- Job: end stop for the shoulder joint of a robot arm. The swinging arm runs into it if the control fails.
- Seat: a 30 mm bore, 66 mm deep, in an iron casting. On the axis of its floor is an M8 thread, 12 mm deep.
- Buffer: a polyurethane sleeve, 29.6 mm bore, 50 mm outside and 40 mm long, is pushed over the free end. It starts 3.5 mm above the casting's face.
- Load: the joint's peak of 6,900 N m at a 215 mm radius, so 32 kN sideways, centred 36 mm above the face.
- Room: nothing may stand more than 46 mm above the face, because the arm sweeps past.
- A fitter must be able to change it on site after a crash, from the open end.
- 2,000 a year, in a dusty hall.

The load decides the steel. 32 kN at 36 mm bends the pin with about 1,160 N m. With a 9 mm hole through its middle, the 30 mm section sees 441 MPa, too much for mild steel. I use 42CrMo4, turned, hardened and tempered, then ground outside.

The pin is a plain cylinder, 29.96 mm in diameter and 110 mm long. It slides into the 30 mm seat by hand and stands 44 mm out, enough to carry the whole sleeve and still clear the arm. Over the 66 mm in the casting, the highest seat pressure is about 120 MPa.

One long M8 screw passes through the pin into the seat's floor. Its head sinks into a counterbore, 15 mm wide and 10 deep, so nothing projects toward the arm. Undoing that screw frees the pin as long as it is straight. A crash can bend it or bruise the seat; it then jams 66 mm deep in a blind bore, and a plain counterbore gives a fitter nothing to pull it by. So the outer 8 mm of the counterbore have an M16x1 thread for a puller: 15 mm is the right tapping size, and the screw's 13 mm head still passes. The 2 mm below let the thread run out clear of the head's flat seat. Both ends have 1 mm chamfers, which lead it into the seat and the sleeve onto it.

The part in CadQuery (millimetres):

```python
"""Stop pin. z = 0 is its inner end, on the seat's floor; +z points out of the casting, whose face lies at z = 66."""

import cadquery as cq

PLAY = 0.04
CLEARANCE = {8: 9}
COUNTERBORE = {8: 15}

STOP_D = 30
STOP_L = 110
GRIP = 100
PULLER_M, PULLER_L = 16, 8  # an M16x1 thread in the counterbore's mouth, drawn at its full diameter: it takes a puller when the pin is jammed
EDGE = 1

outer_r = (STOP_D - PLAY) / 2
bore_r = CLEARANCE[8] / 2
head_r = COUNTERBORE[8] / 2
puller_r = PULLER_M / 2
puller_z = STOP_L - PULLER_L

# (radius, z) up the outside, then down the bore
profile = [
    (outer_r - EDGE, 0),
    (outer_r, EDGE),
    (outer_r, STOP_L - EDGE),
    (outer_r - EDGE, STOP_L),
    (puller_r + EDGE, STOP_L),
    (puller_r, STOP_L - EDGE),
    (puller_r, puller_z),
    (head_r, puller_z - (puller_r - head_r)),
    (head_r, GRIP),
    (bore_r + EDGE, GRIP),
    (bore_r, GRIP - EDGE),
    (bore_r, EDGE),
    (bore_r + EDGE, 0),
]

result = cq.Workplane("XZ").polyline(profile).close().revolve(360, (0, 0, 0), (0, 1, 0))
```
